Leads leave a servo motor through two openings in its flat back and need a sealed, earthed tray in which to lie in loops. A lid with the connectors closes the tray. Datum: the motor's back, midway between the openings; y runs along the motor.

- Openings: 18 x 21 mm, corner radius 3.5, 5 mm deep, at y ±23.
- M3 threads in the motor: x ±15, y ±24, and one at x 15, y 0 for the earth lug.
- The back is flat over 39 mm of width; 85 mm of length is free. Beside the flat the motor drops away by at least 6 mm, which leaves room for screw tips.
- Lid: 56 x 85 mm, held by M3 x 10 screws at x ±23.5, y ±37 through a 2.7 mm rim. A lip 2.2 mm deep hangs inside the tray.
- Both joints use 1.5 mm rubber gaskets that want 1.15 mm when closed.
- IP65. Bare metal contact for earthing.
- 5,000 a year.

A shallow tray with collars suits die casting, and A380 also carries the earth. It is 55 x 84 mm with a 5 mm rim and a 2 mm floor.

Underneath, a sole 35 mm wide stands 0.8 mm proud and sits on the motor. Its middle is relieved by 0.3 mm, so the box bears on two milled rails under the screws and does not rock. Around the sole, a milled seat leaves 1.15 mm for the lower gasket. The upper gasket has a seat 1.15 mm below the rim. In both joints metal meets metal and fixes the squeeze.

Two collars enter the openings with 0.2 mm of play a side. They locate the box and give the leads a smooth throat.

The tray's corners are cut off at 45 degrees, which leaves solid metal for the lid threads outside the seal line. These threads can therefore go right through.

CAD program (CadQuery, mm):

```python
"""Connector box. z = 0 is the underside of its floor, 0.8 above the motor's back."""

from math import radians, sqrt, tan
import cadquery as cq

STOCK, CAST_R = 0.4, 0.5  # machining stock and root radius on the die castings
GASKET_GAP = 1.15
M3_CLEAR = 3.4
NECK_W = 18
NECK_L = 21
NECK_R = 3.5
NECK_Y = 23
BOX_W = 55
BOX_L = 84
BOX_R = 5
BOX_H = 5
BOX_FLOOR = 2
SOLE_H = 0.8
TRAY, TRAY_R = (23.5, 38, 54), 4  # half width, half length and x + y of the cut corners
COLLAR_H, COLLAR_T, BOX_PLAY = 2.3, 1.4, 0.2
SOLE_W, SOLE_L, SOLE_R, GASKET_SEAT, NECK_SEAT = 35, 78.6, 2, 2.4, 3  # the sole seats inside the neck gasket, the rim outside the lid gasket
RAIL_X, RAIL_RELIEF = 11.5, 0.3  # the sole bears on two milled rails under the screws
BOX_SCREW_X = 15
BOX_SCREW_Y = 24
LID_SCREW_X = 23.5
LID_SCREW_Y = 37
LID_SEAT_Z = BOX_H - GASKET_GAP


def four(x, y):
    return [(x, y), (-x, y), (-x, -y), (x, -y)]


def lean(depth, draft):
    return abs(depth) * tan(radians(draft))


EARTH = (BOX_SCREW_X, 0)
BOX_SCREWS = four(BOX_SCREW_X, BOX_SCREW_Y)
NECKS = [(0, -NECK_Y), (0, NECK_Y)]
THROAT = (NECK_W - 2 * (BOX_PLAY + COLLAR_T), NECK_L - 2 * (BOX_PLAY + COLLAR_T), NECK_R - 1, BOX_FLOOR, -COLLAR_H, 4.6)
LID_SCREWS = four(LID_SCREW_X, LID_SCREW_Y)


def outline(corners, radius, z=0):
    """A polygon of (x, y) with rounded corners at height z."""
    wire = cq.Wire.makePolygon([cq.Vector(x, y, z) for x, y in corners], close=True)
    return wire.fillet2D(radius, wire.Vertices())


def quartered(corners):
    """The corners of the first quadrant, mirrored into the other three."""
    upper = corners + [(-x, y) for x, y in reversed(corners)]
    return upper + [(-x, -y) for x, y in upper]


def tray(inset, z):
    """The room in box and lid, with its corners cut for the lid screws."""
    x, y, diagonal = TRAY[0] - inset, TRAY[1] - inset, TRAY[2] - inset * sqrt(2)
    return outline(quartered([(x, diagonal - x), (diagonal - y, y)]), TRAY_R - inset, z)


def oblong(width, length, radius, z, at=(0, 0)):
    return outline([(at[0] + x, at[1] + y) for x, y in four(width / 2, length / 2)], radius, z)


def ruled(*wires):
    return cq.Workplane(obj=cq.Solid.makeLoft(list(wires), True))


def drafted(width, length, radius, z0, z1, draft, at=(0, 0)):
    """A rounded block that has its size at z0 and narrows toward z1."""
    less = lean(z1 - z0, draft)
    return ruled(
        oblong(width, length, radius, z0, at),
        oblong(width - 2 * less, length - 2 * less, radius - less, z1, at),
    )


def level(z):
    return cq.Workplane("XY", origin=(0, 0, z))


def connector_box_core():
    """The tray and its two cable throats."""
    core = ruled(
        tray(-lean(GASKET_GAP + STOCK, 6), BOX_H + STOCK),
        tray(lean(LID_SEAT_Z - BOX_FLOOR, 6), BOX_FLOOR),
    )
    for at in NECKS:
        core = core.union(drafted(*THROAT, at))
    return core


def connector_box_casting():
    casting = (
        drafted(BOX_W, BOX_L, BOX_R, BOX_H + STOCK, 0, 2.3)
        .union(drafted(SOLE_W + 2 * STOCK, SOLE_L + 2 * STOCK, SOLE_R + STOCK, 0, -SOLE_H - STOCK, 8))
        .cut(drafted(2 * RAIL_X, BOX_L, 1, -SOLE_H - STOCK, RAIL_RELIEF - SOLE_H, 10))
    )
    for at in NECKS:  # collars that enter the openings in the motor's back
        casting = casting.union(drafted(NECK_W - 2 * BOX_PLAY, NECK_L - 2 * BOX_PLAY, NECK_R, 0, -COLLAR_H, 3.2, at))
    casting = casting.cut(connector_box_core())
    floor = casting.faces(cq.selectors.NearestToPointSelector((0, 0, BOX_FLOOR))).val()
    return casting.newObject(floor.outerWire().Edges()).fillet(CAST_R)


milled_top = level(BOX_H).rect(2 * BOX_W, 2 * BOX_L).extrude(2 * STOCK)
lid_seat = level(LID_SEAT_Z).add(tray(-GASKET_SEAT, LID_SEAT_Z)).toPending().extrude(GASKET_GAP)

# seat of the neck gasket
seat_z = GASKET_GAP - SOLE_H
neck_seat = (
    level(seat_z)
    .add(oblong(SOLE_W + 2 * NECK_SEAT, SOLE_L + 2 * NECK_SEAT, SOLE_R + NECK_SEAT, seat_z))
    .add(oblong(SOLE_W, SOLE_L, SOLE_R, seat_z))
    .toPending()
    .extrude(-GASKET_GAP - STOCK)
)

milled_rails = (
    level(-SOLE_H)
    .pushPoints([(x * (BOX_W / 2 + RAIL_X - 0.5) / 2, 0) for x in (-1, 1)])
    .rect(BOX_W / 2 - RAIL_X + 0.5, BOX_L)
    .extrude(-STOCK)
)
lid_holes = level(0).pushPoints(LID_SCREWS).circle(3 / 2).extrude(BOX_H)
box_holes = level(-SOLE_H).pushPoints([*BOX_SCREWS, EARTH]).circle(M3_CLEAR / 2).extrude(SOLE_H + BOX_FLOOR)

result = (
    connector_box_casting()
    .cut(milled_top)
    .cut(lid_seat)
    .cut(neck_seat)
    .cut(milled_rails)
    .cut(lid_holes)
    .cut(box_holes)
)
```
